A robot arm's base turns 180 degrees each way, and its supply wires have to follow. They are laced into a band 3.5 mm thick and 10 mm high. The band rolls in a loop between a fixed outer wall, 77.5 mm in radius, and the part wanted here, which turns with the base hub. Forty a year.

The datum is the hub's axis and the underside of its 76 mm flange; x points out along a 20 mm wide slot in the hub. The slot also cuts up through the flange, so the full height of the band passes.
- Hub body below the flange: 50 mm across.
- Under the flange: four M5 cap heads, 8.5 mm across, on a 32.5 mm radius at 45 degrees to x.
- M3 threads in the 5 mm flange: 31 mm radius, at 90, 180 and 270 degrees.
- The band's lower edge runs 9.4 mm below the flange; the fixed floor begins at 47 mm radius.
- A servo case lies 15 mm below the flange.

The loop's centreline radius must not fall below 17 mm, nor any inside bend below 8. The band enters the slot clockwise, seen from above, and must be secured there.

The loop sets the winding radius: 77.5 less 3.5 for the band and 34 for the loop leaves 40 mm. A lip below, 2 mm thick and 46 mm in radius, carries the band's lower edge and stays 1 mm clear of the fixed floor.

Where the band leaves the drum for the slot it turns round a cheek of 9 mm radius, so it never touches the slot's metal edges. A narrow slot through the cheek takes a cable tie, which keeps any pull off the wires inside the hub.

The drum is 11.4 mm high in all, leaving 3.6 mm above the servo. Its 50.5 mm bore slips over the hub, and four 9.5 mm holes clear the M5 heads. Three M3 screws are sunk from below and clamp 5.5 mm of plastic, so a 10 mm screw has 4.5 mm in the flange.

With cheek, lip and sunk holes in one piece, printing in PA12 is the plain choice for forty.

CAD program (CadQuery, mm):

```python
"""Feed drum. Turns with the hub, whose slot lies along x; z = 0 is the lip's upper face, 9.4 below the underside of the hub's flange. It surrounds the M5 screw heads, carries the band on its lip and leads it in clear of the slot's edges; a tie holds the band to the cheek."""

import math
import cadquery as cq

CLEAR = {2: 2.2, 2.5: 2.7, 3: 3.4, 4: 4.5, 5: 5.5, 6: 6.6, 8: 9}  # clearance holes
MID_Z = 290
DECK_Z = 373
SHELF_T = 5
TIE_BAND = (3.6, 1)
LARGE = dict(length=58.5, width=33.5, thick=44, head=13.75, horn=26, proud=2.6, screw=2.5, circle=22, sides=((-4, -36), 16), foot=(16, 16), corners=((10.5, -41.5), 27))
RING_H = 15
RING_INNER_R = 32.5
RING_SEAT = 2
RING_TOP = DECK_Z + RING_SEAT
SHIM_T = 1
HORN_Z = MID_Z + SHELF_T + SHIM_T + LARGE["thick"] + LARGE["proud"]
HUB_H = RING_TOP - RING_H - HORN_Z
HUB_D = 50
HUB_FLOOR = 3
HUB_FLANGE_T = 5
HUB_PORT, HUB_PORT_WAY = 20, 45  # a slot that the feed's plugs pass
FEED_WIRES = ((3.5, "red plastic"), (3.5, "black rubber"), (3, "black rubber"))  # plus, minus and the data pair stand on each other, laced into a band
FEED_T = FEED_WIRES[0][0]
FEED_WALL = 2
DRUM_R, DRUM_LIP_R, DRUM_SCREW_R, DRUM_GRIP, CHEEK_R, CHEEK_WAY = 40, 46, 31, 5.5, 9, 21  # the band winds on a drum, and turns into the hub's slot round a cheek
DRUM_H = HUB_H - HUB_FLANGE_T - HUB_FLOOR


def radial(r, angle, about=(0, 0)):
    return (about[0] + r * math.cos(math.radians(angle)), about[1] + r * math.sin(math.radians(angle)))


def ring(r, count, start=0, about=(0, 0)):
    return [radial(r, start + 360 * k / count, about) for k in range(count)]


CHEEK_AT = radial(DRUM_R - CHEEK_R, CHEEK_WAY)  # along and across the hub's slot
BAND_Y = CHEEK_AT[1] - CHEEK_R - FEED_T / 2  # the band's middle in the slot
CAP_HEAD = {2: 3.8, 2.5: 4.5, 3: 5.5, 4: 7, 5: 8.5, 6: 10}  # ISO 4762

bore, screws = HUB_D + 0.5, [radial(DRUM_SCREW_R, turn) for turn in (90, 180, 270)]

# the lip, open where the band enters the slot
lip = (
    cq.Workplane("XY", origin=(0, 0, -FEED_WALL))
    .circle(DRUM_LIP_R)
    .extrude(FEED_WALL)
    .cut(
        cq.Workplane("XY")
        .box(DRUM_LIP_R, BAND_Y - FEED_T / 2 + HUB_PORT / 2, FEED_WALL, centered=False)
        .translate((0, -HUB_PORT / 2, -FEED_WALL))
    )
)

# the drum, with the cheek rounding one side of its opening
drum = (
    cq.Workplane("XY")
    .moveTo(0, 0)
    .lineTo(0, -HUB_PORT / 2)
    .lineTo(math.sqrt(DRUM_R**2 - (HUB_PORT / 2) ** 2), -HUB_PORT / 2)
    .threePointArc((-DRUM_R, 0), radial(DRUM_R, CHEEK_WAY))
    .threePointArc(radial(CHEEK_R, CHEEK_WAY - 90, CHEEK_AT), radial(DRUM_R - 2 * CHEEK_R, CHEEK_WAY))
    .close()
    .extrude(DRUM_H)
    .union(lip)
)

# the hub's bore, room for the M5 heads, and the drum's own screws
drum = (
    drum.faces(">Z")
    .workplane(origin=(0, 0, 0))
    .hole(bore)
    .pushPoints(ring(RING_INNER_R, 4, -HUB_PORT_WAY))
    .hole(CAP_HEAD[5] + 1)
    .pushPoints(screws)
    .hole(CLEAR[3])
)
heads = (
    cq.Workplane("XY", origin=(0, 0, -FEED_WALL))
    .pushPoints(screws)
    .circle((CAP_HEAD[3] + 1) / 2)
    .extrude(DRUM_H + FEED_WALL - DRUM_GRIP)
)

# the tie's slot through the cheek
web = BAND_Y + FEED_T / 2 + FEED_WALL
tie = (
    cq.Workplane("XY")
    .box(TIE_BAND[0] + 0.6, 2 * TIE_BAND[1], DRUM_H + FEED_WALL, centered=(True, False, False))
    .translate((CHEEK_AT[0], web, -FEED_WALL))
)

result = drum.cut(heads).cut(tie)
```
